A drone's camera, a 20 mm cube with an 18 mm barrel in front and a lead at the back, needs a holder made of two halves, left and right, that lets it tilt from 10 to 30 degrees upward and stops it at both ends. Taking the tilt axis through the cube's centre as datum, the camera has M2 threads in both sides on that axis, and the nose's cheeks stand 16.7 mm to the left and 17.1 mm to the right. On the left a rubber ring, 10 x 18 x 1 mm, must be squeezed by 0.1 mm against the cheek to hold the angle, and a wave spring washer between the cheek's outside and the left screw's head draws the camera over with 45 N to do it; on the right a bush 4 mm across and 4.8 mm long carries the camera, its outer end 19.5 mm from the centre. The wall behind is flat, 13 mm from the axis, and square to the camera at 20 degrees of tilt. The camera shakes in flight; 200 aircraft a year need 400 halves.

Two equal halves do the job of a left and a right: turned half round, one becomes the other, so there is a single piece to print and stock. Small pockets, grooves and 400 a year suit powder-printed PA12.

- **Pocket:** 20 mm wide and 20.3 mm high, open at the back for the lead. The halves stop 0.3 mm short of each other, so the side screws clamp the camera and not the joint.
- **Ring:** the outer face lies 16.5 mm from the centre, with a groove 0.7 mm deep. The 1 mm ring then reaches to 16.8 mm, and the cheek at 16.7 mm squeezes it by 0.1 mm.
- **Bush:** a seat 1.8 mm deep puts its outer end at 16.5 - 1.8 + 4.8 = 19.5 mm. Each half has both groove and seat.
- **Stops:** the back has two flats, each leaning 10 degrees. One lies flush on the wall at 10 degrees of tilt, the other at 30.
- **Front:** a 30 mm round collar surrounds the barrel, with 0.3 mm to spare.

The model, in build123d:

```python
"""Camera cradle. One of two equal halves. Its back has a flat for each end of the tilt range."""

import math
from build123d import *

CLEAR = {2: 2.4, 3: 3.4}
LEAD_IN = 0.4
PLAY = 0.3  # round what lies in a printed pocket
TILT_LOW = 10
TILT_HIGH = 30
CAMERA = 20  # a 20 mm micro camera with M2 side holes
BARREL_D = 18
CRADLE_HALF, CRADLE_HIGH, CRADLE_STOP = 16.5, 12, 13
COLLAR_D, COLLAR_TO = 30, 17
FRICTION_RING = (10, 18, 1)
FRICTION_SINK = 0.7
BUSH_SINK = 1.8
BUSH_D = 4


def sin(degrees):
    return math.sin(math.radians(degrees))


def cos(degrees):
    return math.cos(math.radians(degrees))


def outline(corners):
    """A face through corners (u, v, radius)."""
    with BuildSketch() as sketch:
        Polygon(*[corner[:2] for corner in corners], align=None)
        for u, v, radius in corners:
            if radius:
                fillet(sketch.vertices().sort_by_distance((u, v, 0))[0], radius)
    return sketch.sketch


swing, pocket = (TILT_HIGH - TILT_LOW) / 2, CAMERA / 2 + PLAY / 2
back = lambda z: (CRADLE_STOP - z * sin(swing)) / cos(swing)
with BuildPart() as cradle:
    with BuildSketch(Plane.YZ):
        half = [(back(3.5), 3.5, 0), (back(CRADLE_HIGH), CRADLE_HIGH, 0.5), (-pocket - 1, CRADLE_HIGH, 2)]
        add(outline(half + [(y, -z, radius) for y, z, radius in half[::-1]]))
    extrude(amount=CRADLE_HALF)
    chamfer(cradle.faces().sort_by(Axis.X)[-1].edges(), LEAD_IN)
    with BuildSketch(Plane.XZ.offset(pocket)):
        Circle(COLLAR_D / 2)
    extrude(amount=COLLAR_TO - pocket)
    fillet(cradle.faces().sort_by(Axis.Y)[0].edges(), 1.5)
    with BuildSketch(Plane.XZ.offset(pocket)):
        RectangleRounded(CAMERA, 2 * pocket, 1)
    extrude(amount=-30, mode=Mode.SUBTRACT)
    Cylinder(BARREL_D / 2 + PLAY, 40, rotation=(90, 0, 0), mode=Mode.SUBTRACT)
    Cylinder(CLEAR[2] / 2, 40, rotation=(0, 90, 0), mode=Mode.SUBTRACT)
    with BuildSketch(Plane.YZ.offset(CRADLE_HALF)):  # groove for the friction ring
        Circle(FRICTION_RING[1] / 2 + PLAY)
        Circle(FRICTION_RING[0] / 2 - 0.1, mode=Mode.SUBTRACT)
    extrude(amount=-FRICTION_SINK, mode=Mode.SUBTRACT)
    with Locations((CRADLE_HALF, 0, 0)):  # seat of the bush
        Cylinder(BUSH_D / 2 + PLAY, 2 * BUSH_SINK, rotation=(0, 90, 0), mode=Mode.SUBTRACT)
    split(bisect_by=Plane.YZ.offset(PLAY / 2))

result = cradle.part
```
